A prosthetic hand clicks onto its wrist and is held by four sprung pins, two on each release button. Please design the pin. 48 a year.

Distances run outward along the pin from the wrist's middle. The pin slides in a 2.55 mm bore that starts at 4 mm. A fixed lug spans 7.9 to 10 mm; its underside lies 1.15 mm above the pin's axis, and its flank 0.6 mm to one side of it. At rest the pin must lie under the lug; pushed in by 1.7 mm, it must be free to rise past the lug as the hand comes off. As the hand goes on, a ramp on the lug pushes the pin inward.

A 1.5 mm cross dowel at 9.3 to 10.8 mm passes 0.65 mm to the other side of the axis and should limit the stroke. A spring with a 3 mm bore lies at 15 to 19.8 mm. The button starts at 19.8 mm with a 2.48 mm hole. With the wearer leaning, the lug presses on a pin with some 240 N.

One waist does both jobs. The head, 2.5 mm across, runs from 7 to 9.3 mm and so lies under 1.4 mm of the lug. The waist follows, from 9.3 to 12.5 mm. Pushed in by 1.7 mm, it spans 7.6 to 10.8 mm, and the whole lug can pass.

Its diameter follows from the lug's flank, 0.6 mm from the axis: at 1 mm across, 0.1 mm is left. Its length is the cross dowel's 1.5 mm plus the stroke of 1.7 mm. So the dowel stops the pin at both ends, and neither head nor shank can leave the bore.

The thin waist looks weak, but the lug's load goes through the head straight into the bore. The waist only moves the head to and fro.

Beyond it the shank is 2.5 mm again, passes through the spring and is pressed into the button, ending at 22.4 mm. I turn the pin from 303 stainless, which needs no plating that would spoil the fit.

CAD program (build123d, mm):

```python
"""Latch pin. Its head lies under a lug of the base; pressed in, its waist lets the lug pass. Head and shank never leave their bore."""

from math import acos, sin, tan
from build123d import *

LATCH_PIN_D = 2.5
LATCH_WAIST_D = 1
LATCH_TRAVEL = 1.7
LATCH_HEAD = (7, 9.3)
LATCH_STOP_D = 1.5


def outline(points):
    """A polygon; a third number rounds that corner."""
    corners = []
    for k, (x, y, *r) in enumerate(points):
        here = Vector(x, y)
        back, on = ((Vector(*points[i % len(points)][:2]) - here).normalized() for i in (k - 1, k + 1))
        half = acos(max(-1, back.dot(on))) / 2
        corners.append([here + back * (r[0] / tan(half)), here + (back + on).normalized() * (r[0] / sin(half) - r[0]), here + on * (r[0] / tan(half))] if r and r[0] else [here])
    return closed(corners)


def closed(corners):
    edges = []
    for corner, following in zip(corners, corners[1:] + corners[:1]):
        if len(corner) == 3:
            edges.append(Edge.make_three_point_arc(*corner))
        if (corner[-1] - following[0]).length > 1e-6:
            edges.append(Edge.make_line(corner[-1], following[0]))
    return Face(Wire(edges))


def turn(profile, mode=Mode.ADD, at=(Location(),)):
    """Revolves a profile of (diameter, z) about z; a third number chamfers that corner."""
    points = []
    for k, (d, z, *c) in enumerate(profile):
        here = Vector(d / 2, z)
        neighbours = [Vector(profile[i % len(profile)][0] / 2, profile[i % len(profile)][1]) for i in (k - 1, k + 1)]
        points += [here + (other - here).normalized() * c[0] for other in neighbours] if c and c[0] else [here]
    solid = Solid.revolve(Plane.XZ * outline([(p.X, p.Y) for p in points]), 360, Axis.Z)
    add([place * solid for place in at], mode=mode)


start, waist = LATCH_HEAD
shank = waist + LATCH_STOP_D + LATCH_TRAVEL
with BuildPart() as pin:
    turn([(0, start), (LATCH_PIN_D, start, 0.2), (LATCH_PIN_D, waist), (LATCH_WAIST_D, waist), (LATCH_WAIST_D, shank), (LATCH_PIN_D, shank), (LATCH_PIN_D, 22.4, 0.2), (0, 22.4)])

result = pin.part
```
